Users of a test robot screw their fixtures to three raised faces on its moving platform. This part is one of those faces; nine are needed a year.

- It lies on a machined steel bar whose top is 95 x 250 mm, with an M20 thread at the centre for the fixture's screw.
- Three M6 screws come up through the bar and stand 6 mm out of it. From the centre, across and along the bar, they are at (-37, ±110) and (37, 0) mm.
- Its top must be flat, at the same height on all three, and unbroken except for the fixture's screw.
- It takes 35 kN pressed down through the fixture.
- It will be scratched by fixtures and must be replaceable. Indoors, with oil.

Spread over the whole face, 35 kN is only 1.5 MPa, so strength doesn't matter. Flatness and the hidden screws do.

The pad is a plain S235 plate that covers the bar's top, 95 x 250 mm. It is laser-cut and milled on both sides to 12 mm, so three pads cut to one thickness give one plane. It stays bright, since paint under a fixture would creep and spoil the height.

A 22 mm hole lets the M20 screw through to the bar, which takes the fixture's pull; the pad is only pressed.

The M6 threads are tapped from below, 7.5 mm deep in holes of 9.5 mm. That takes the screws' 6 mm and leaves 2.5 mm of steel over them, or 1 mm over the tip of the drill's point, so the top stays whole. A worn pad comes off with three screws, but the bearing block under the bar covers one of them and must come off first. Two of the platform's six legs hold it up by that block, and the other four alone let it tip and sway sideways, so the platform must be propped at all three corners before the block is loosened.

The model, in OpenSCAD:

```openscad
// Platform pad.

$fn = 96;

eps = 0.01;

M6 = [6, 1, 5];  // diameter, pitch, core diameter
KEY_HOLE = 22;  // lets the fixture's M20 screw through

// the bar's two long edges, whose difference is its width, and its length
BAR_IN = 50;
BAR_OUT = 145;
BAR_W = 250;

PAD_T = 12;

// from below
PAD_SCREWS = [[-37, -110], [-37, 110], [37, 0]];
PAD_SCREW_L = 35;
PAD_SCREW_GRIP = 29;

// Blind hole going up from z = 0
module drilled(d, depth) {
    translate([0, 0, -eps])
        cylinder(d = d, h = depth + eps);
}

module tapped(thread, depth) {
    drilled(thread[2], depth + 2 * thread[1]);
    drilled(thread[0], depth);
}

module pad() {
    difference() {
        translate([-(BAR_OUT - BAR_IN) / 2, -BAR_W / 2, 0])
            cube([BAR_OUT - BAR_IN, BAR_W, PAD_T]);

        translate([0, 0, -eps])
            cylinder(d = KEY_HOLE, h = PAD_T + 2 * eps);

        for (p = PAD_SCREWS)
            translate(p)
                tapped(M6, PAD_SCREW_L - PAD_SCREW_GRIP + 1.5);
    }
}

pad();
```
